A 32 mm gear motor has to be held lengthwise in the sealed well of a camera lift, in line with the screw it turns. From the motor's axis, the well's side walls are 19.5 mm away, its floor is 18 mm below and its lid 19 mm above; thin sensor leads pass under the lid. The motor's front face has a 16 mm boss 2 mm high and four M3 threads on a 26 mm circle. Ahead of that face, 8.6 mm is free before a turning coupling. The floor has two M3 threads, 15.5 mm either side of the axis and 3.5 mm ahead of the motor's face. The motor reacts with 1.2 N m; the screw's thrust is taken elsewhere. Plan for 200 a year.

Screw and motor are joined rigidly, so the bracket's main task is alignment. It takes its height from the well's floor and its side position from the walls: it is 38.96 mm wide in a 39 mm well. A 16.02 mm bore centres the motor's boss.

It is milled from 6061-T6 bar and is 7 mm thick, which leaves 1.6 mm to the coupling. The two floor screws pass down through its full 33 mm height in 3.4 mm holes, drilled through a jig, with 1.8 mm of metal on either side. Resisting 1.2 N m over their 31 mm spacing takes only 39 N. The top stops 15 mm above the axis, so that M3 cap heads stay under the lid and the leads can cross between them. The lower corners are chamfered to ease it into the well.

CAD program (CadQuery, mm):

```python
"""Lift bracket. Its motor face lies on y = 0."""

import cadquery as cq

CLEAR = {2: 2.4, 2.5: 2.9, 3: 3.4, 4: 4.5, 5: 5.5, 6: 6.6}  # ISO 273 clearance holes
LEAD = 0.5  # chamfer of the lower corners
SLIP = 0.04
TIGHT = 0.02
WELL_HALF = 19.5
WELL_SHELF = -18
LIFT_BRACKET_T = 7
LIFT_BRACKET_W = 2 * WELL_HALF - SLIP
LIFT_BRACKET_TOP = 15
LIFT_MOTOR = dict(d=32, gear=39, can=40, cap=10, boss=16, pcd=26, thread=3, shaft=6, out=18, flat=14, to_flat=2.5)
LIFT_BRACKET_SCREWS = (-15.5, 15.5)


result = (
    cq.Workplane("XY", origin=(0, -LIFT_BRACKET_T, WELL_SHELF))
    .box(LIFT_BRACKET_W, LIFT_BRACKET_T, LIFT_BRACKET_TOP - WELL_SHELF, centered=(True, False, False))
    .edges("|Y and <Z")
    .chamfer(LEAD)
    .faces("<Y")
    .workplane(origin=(0, 0, 0))
    .hole(LIFT_MOTOR["boss"] + TIGHT)
    .faces("<Y")
    .workplane(origin=(0, 0, 0))
    .polarArray(LIFT_MOTOR["pcd"] / 2, 45, 360, 4)
    .hole(CLEAR[3])
    .faces(">Z")
    .workplane(origin=(0, -LIFT_BRACKET_T / 2, 0))
    .pushPoints([(x, 0) for x in LIFT_BRACKET_SCREWS])
    .hole(CLEAR[3])
)
```
